In the side of a log grapple's body is an opening through which a fitter reaches two hose nuts, and this part closes it against bark, mud and the pressure washer's jet. The opening is 120 × 80 mm with 24 mm corner radii, in a flat 10 mm plate that has four M8 threads round it, at the corners of a 128 × 88 rectangle on the same centre. It carries no working load, only knocks from branches, and comes off whenever a hose is changed; 200 are made a year.

A flat plate is enough, since nothing presses on it steadily and it need not be oil-tight. I make it 156 × 116 mm, which overlaps the opening by 18 mm all round and leaves 13.2 mm from each screw's centre to the rounded corner, its nearest edge, so a 14 mm button head sits wholly on the plate.

S355 sheet of 3 mm stands up to branches and lies close to the body, giving logs little to catch on. The corners are rounded to 16 mm for the same reason. Laser cutting gives outline and holes in one step; tumbling takes off the burr, as fitters handle it, and paint follows.

The holes are 9 mm for M8 screws, so the cover drops on without fuss over threads in a welded body.

The model, in CadQuery:

```python
"""Hand hole cover."""

import cadquery as cq

COVER, COVER_T, COVER_SCREWS, BUTTON_SCREW = (156, 116, 16), 3, (128, 88), (8, 16)
CLEAR = {8: 9, 10: 11, 12: 13.5, 14: 15.5, 16: 17.5}

result = (
    cq.Workplane("XY")
    .box(COVER[0], COVER[1], COVER_T, centered=(True, True, False))
    .edges("|Z")
    .fillet(COVER[2])
    .cut(
        cq.Workplane("XY")
        .rarray(*COVER_SCREWS, 2, 2)
        .circle(CLEAR[BUTTON_SCREW[0]] / 2)
        .extrude(COVER_T)
    )
)
```
